A round cable, 7 mm thick, leaves a plastic cover on a motor, and water jets must stay out (IP55).

The cover has a pocket for the seal: 19.5 mm wide, 6 mm high and 14 mm deep, with 1 mm corners and an open end through which the seal is pushed in. Its walls have 0.6° of draft, so width and height hold at the open end, and the closed end measures 19.2 × 5.7 mm. The cable crosses the pocket from floor to ceiling, in the middle of its width and 5.5 mm from its closed end, through 7.1 mm holes in the cover above and below. It is threaded after the seal is in. Pulls on the cable are taken elsewhere.

The seal has to press on the cable and on both cover walls around it, yet go in by hand. Thirty thousand a year.

Water can follow the cable or creep between seal and pocket, so the rubber must be squeezed in both places. The block is 19.5 × 7 × 14 mm: it fits the pocket's depth and the width of its mouth, but is 1 mm too high there and 1.3 mm at the closed end, and so presses on floor and ceiling. The cable's hole is 6.2 mm, 0.8 mm smaller than the jacket.

Rubber hardly changes its volume. Squeezing the block into the narrowing pocket displaces about 230 mm³, and the cable another 50 mm³. With no room to spread, the block would jam at the pocket's mouth. Two slots, 2.6 × 10 mm, one on each side of the cable, offer about 290 mm³. That is only just enough: they are all but closed once the cable is through. While the block goes in, the cable's hole is still empty and gives room too. A block moulded 0.2 mm too high holds about 40 mm³ more rubber, and bulges some 0.3 mm out of the open end.

Hole and slots all run in the cable's direction, so a plain two-part press mould, parted square to the cable, makes the piece from a weighed charge of NBR.

The part in FreeCAD (millimetres):

```python
"""Cable bush."""

import FreeCAD as App
import Part
from FreeCAD import Vector

COVER_END_AT = 154
LUG_R = 1
CABLE_AT = 145.5
BUSH_W = 19.5
BUSH_H = 6
BUSH_L = 14
BUSH_SQUEEZE, BUSH_HOLE = 0.5, 6.2
BUSH_SLOT_W, BUSH_SLOT_L, BUSH_SLOT_PITCH = 2.6, 10, 13  # the squeezed rubber spreads into two slots


def slot(x, z):
    """A slot upright along Z, cutting through along Y."""
    r = BUSH_SLOT_W / 2
    h = BUSH_SLOT_L / 2 - r
    y = -BUSH_H
    a, b = Vector(x + r, y, z - h), Vector(x + r, y, z + h)
    c, d = Vector(x - r, y, z + h), Vector(x - r, y, z - h)
    wire = Part.Wire([
        Part.LineSegment(a, b).toShape(),
        Part.Arc(b, Vector(x, y, z + h + r), c).toShape(),
        Part.LineSegment(c, d).toShape(),
        Part.Arc(d, Vector(x, y, z - h - r), a).toShape(),
    ])
    return Part.Face(wire).extrude(Vector(0, 2 * BUSH_H, 0))


depth = BUSH_H + 2 * BUSH_SQUEEZE
bush = Part.makeBox(BUSH_W, depth, BUSH_L, Vector(-BUSH_W / 2, -depth / 2, 0))
bush = bush.makeFillet(LUG_R, [e for e in bush.Edges if e.BoundBox.ZLength > BUSH_L / 2])

for x in (-BUSH_SLOT_PITCH / 2, BUSH_SLOT_PITCH / 2):
    bush = bush.cut(slot(x, BUSH_L / 2))

hole_at = Vector(0, -BUSH_H, CABLE_AT - COVER_END_AT + BUSH_L)
bush = bush.cut(Part.makeCylinder(BUSH_HOLE / 2, 2 * BUSH_H, hole_at, Vector(0, 1, 0)))

result = bush
Part.show(result)
```
